In each of a toy's two drive trains, two identical reduction gears in a row turn on fixed 1.0 mm steel pins, which makes 480,000 a year. All teeth are module 0.3 with a 20° pressure angle; 8-tooth pinions are shifted out by 0.4 module and wheels in by as much. Each gear is driven by an 8-tooth pinion 4.8 mm away. It drives a wheel 1.5 mm wide, with 24 teeth at 4.8 mm in one place and 28 teeth at 5.4 mm in the other. The tighter place offers 3.55 mm between end faces. The faster gear runs at 5,000 rpm in grease, and a stalled motor puts up to 1.1 N on a tooth.

The spacing settles the teeth: 4.8 mm from an 8-tooth pinion at module 0.3 means a wheel of 24, and the driven wheels call for a pinion of 8. Each gear thus reduces by three.

I mould wheel and pinion together in PA6, so no joint between them can slip. The wheel is 1.5 mm wide. The pinion is 1.8 mm long, so it covers most of its partner's face even when the gears float on their pins. Together they take 3.3 mm of the 3.55 mm available.

The 1.06 mm bore runs freely on the pin and leaves 0.41 mm of wall under the pinion's tooth roots. At 1.1 N, a tooth sees about 1.1 / (1.5 × 0.3 × 0.35) = 7 MPa, which is little for nylon.

The mould's gate leaves a stub that could rub on the next face. A ring groove 0.5 mm deep in the wheel's back sinks it and still leaves 0.3 mm of rim under the teeth.

The part in CadQuery (millimetres):

```python
"""Compound gear."""

import math
import cadquery as cq

MODULE, PRESSURE_ANGLE, SHIFT, PINION_ADDENDUM, BACKLASH = 0.3, 20, 0.4, 0.92, 0.05
PINION_TEETH = 8
WHEEL_TEETH = 24
GEAR_FACE = 1.5
GEAR_PINION_L = 1.8
GEAR_BORE = 1.06
GATE_R, GATE_POCKET_W, GATE_POCKET_DEPTH = 2.1, 1.4, 0.5  # a ring groove in each wheel's face sinks the gate's stub


def gear_outline(teeth):
    """Involute teeth, one of them on +X. Pinions are shifted out and wheels in by the same amount."""
    shift, angle = SHIFT if teeth == PINION_TEETH else -SHIFT, math.radians(PRESSURE_ANGLE)
    pitch = MODULE * teeth / 2
    base, root, tip = pitch * math.cos(angle), pitch + MODULE * (shift - 1.25), pitch + MODULE * (shift + (PINION_ADDENDUM if shift > 0 else 1))
    involute = lambda a: math.tan(a) - a
    half = lambda r: (MODULE * (math.pi / 2 + 2 * shift * math.tan(angle)) - BACKLASH / 2) / (2 * pitch) + involute(angle) - involute(math.acos(min(base / r, 1)))
    flank = [max(base, root + 0.05), (max(base, root) + tip) / 2, tip]

    def at(r, side, tooth):
        a = 2 * math.pi * tooth / teeth + side * half(r)
        return r * math.cos(a), r * math.sin(a)

    outline = cq.Workplane("XY").moveTo(*at(root, -1, 0))
    for k in range(teeth):
        outline = (
            outline.lineTo(*at(flank[0], -1, k))
            .threePointArc(at(flank[1], -1, k), at(tip, -1, k))
            .threePointArc(at(tip, 0, k), at(tip, 1, k))
            .threePointArc(at(flank[1], 1, k), at(flank[0], 1, k))
            .lineTo(*at(root, 1, k))
            .threePointArc(at(root, 0, k + 0.5), at(root, -1, k + 1))
        )
    return outline.close()


gear = (
    gear_outline(WHEEL_TEETH)
    .extrude(GEAR_FACE)
    .union(gear_outline(PINION_TEETH).extrude(GEAR_FACE + GEAR_PINION_L))
    .faces("<Z")
    .workplane(origin=(0, 0, 0))
    .hole(GEAR_BORE)
)

gate_pocket = (
    cq.Workplane("XY")
    .circle(GATE_R + GATE_POCKET_W / 2)
    .circle(GATE_R - GATE_POCKET_W / 2)
    .extrude(GATE_POCKET_DEPTH)
)

result = gear.cut(gate_pocket)
```
